Two identical pieces close round the hull of an underwater glider, one from above and one from below, and hold both wings between them. This is one of the two.

- The hull is a clear cast tube, nominally 114.3 mm across, whose diameter varies by some tenths. It must not be drilled or scratched.
- The wings are 2 mm steel plates in the hull's horizontal mid-plane. Their roots lie 58 mm from the axis and their tips 358 mm.
- Each wing has two 4.5 mm holes, 67 mm from the axis and 70 mm apart along the hull.
- In handling, a wing tip may be pushed with 20 N.
- The clamp can be set anywhere along the hull.
- Two 8 mm ballast bars, and for the sea a third, run along under the hull and pass outside the lower piece. Their middles lie 67.5 mm from the axis, the two 10 degrees either side of the bottom and the third right at the bottom, so the hoop must stay within 63.5 mm of the axis there.
- The crew looks through the tube for water, so as little of it as possible should be hidden.
- Fresh and sea water. Twenty pieces a year.

At twenty a year, a PLA print is the cheap way to a curved piece like this. It stands on its end, so the hoop runs along the layers.

The tube varies, so the print does not grip it directly. The bore has 0.4 mm of room, and two grooves take 3 mm rubber cords that are squeezed to 2.4. The screws can then clamp the wings hard without straining the tube.

Flanges 5 mm thick reach to 79 mm from the axis and cover 21 mm of each wing. A 20 N push at the tip presses on their edge with 20 x 300 / 21 = 286 N. With a lever of 17 mm and a width of 88, that bends the flange with 13 MPa.

Five lens-shaped windows, 70 x 25, keep the tube in view. Their pointed ends print without support, and they leave a 9 mm hoop at each end for the cord grooves.

The part in build123d (millimetres):

```python
"""Wing clamp. One half; z = 0 is its middle."""

import math
from build123d import *

TUBE_OD = 114.3
HULL_R = TUBE_OD / 2
WING_T = 2
CLAMP_LENGTH, CLAMP_R, CLAMP_HALF, CLAMP_FLANGE, CLAMP_BLEND = 88, 62, 79, 5, 1.2
CLAMP_PLAY = 0.4
GRIP_SQUEEZED = 2.4
GRIP_Z = 39.5
WING_SCREW_Y, WING_SCREW_PITCH = 67, 70
WINDOWS, WINDOW_STEP, WINDOW_LENGTH, WINDOW_W = 5, 28.5, 70, 25
M4 = 4.5
ON_FACE = (Align.CENTER, Align.CENTER, Align.MIN)


def corners(u, v):
    return [(-u, -v), (u, -v), (u, v), (-u, v)]


def around(r, angle, z=0):
    """A place at radius r, its x pointing away from the axis."""
    return Rot(0, 0, angle) * Pos(r, 0, z)


def radial(r, angle, z):
    """A place at radius r, its z pointing away from the axis."""
    return around(r, angle, z) * Rot(0, 90, 0)


def cross_holes(d, depth, places):
    """Holes that run along the z of each place."""
    with Locations(*places):
        Cylinder(d / 2, depth, align=ON_FACE, mode=Mode.SUBTRACT)


def grip_grooves(zs):
    """Grooves in a bore round the tube, for the rubber cords."""
    floor, mouth = HULL_R + GRIP_SQUEEZED, 1 + GRIP_SQUEEZED
    with BuildSketch(Plane.XZ) as grooves:
        with Locations(*[(0, z) for z in zs]):
            Polygon((HULL_R, -mouth), (floor, -1), (floor, 1), (HULL_R, mouth), align=None)
    revolve(grooves.sketch, axis=Axis.Z, mode=Mode.SUBTRACT)


def on_circle(sketch, r, above):
    """The corners of a sketch that lie on a circle about its origin, above a height."""
    return [v for v in sketch.vertices() if abs(math.hypot(v.X, v.Y) - r) < 0.01 and v.Y > above]


seat, bore = WING_T / 2, HULL_R + CLAMP_PLAY
with BuildPart() as clamp:
    with BuildSketch() as section:
        Circle(CLAMP_R)
        Rectangle(2 * CLAMP_HALF, seat + CLAMP_FLANGE, align=(Align.CENTER, Align.MIN))
        fillet(on_circle(section, CLAMP_R, seat), CLAMP_BLEND)
        Circle(bore, mode=Mode.SUBTRACT)
        with Locations((0, seat)):
            Rectangle(2 * CLAMP_HALF, 2 * CLAMP_R, align=(Align.CENTER, Align.MAX), mode=Mode.SUBTRACT)
    extrude(amount=CLAMP_LENGTH / 2, both=True)
    grip_grooves((-GRIP_Z, GRIP_Z))
    with BuildSketch(*[Plane(radial(HULL_R - 3, 90 + WINDOW_STEP * (k - WINDOWS // 2), 0)) for k in range(WINDOWS)]):
        with BuildLine():
            for side in (1, -1):
                ThreePointArc((-WINDOW_LENGTH / 2, 0), (0, side * WINDOW_W / 2), (WINDOW_LENGTH / 2, 0))
        make_face()
    extrude(amount=CLAMP_R - HULL_R + 4, mode=Mode.SUBTRACT)
    cross_holes(M4, seat + CLAMP_FLANGE, [Pos(u, 0, z) * Rot(-90, 0, 0) for u, z in corners(WING_SCREW_Y, WING_SCREW_PITCH / 2)])

result = clamp.part
```
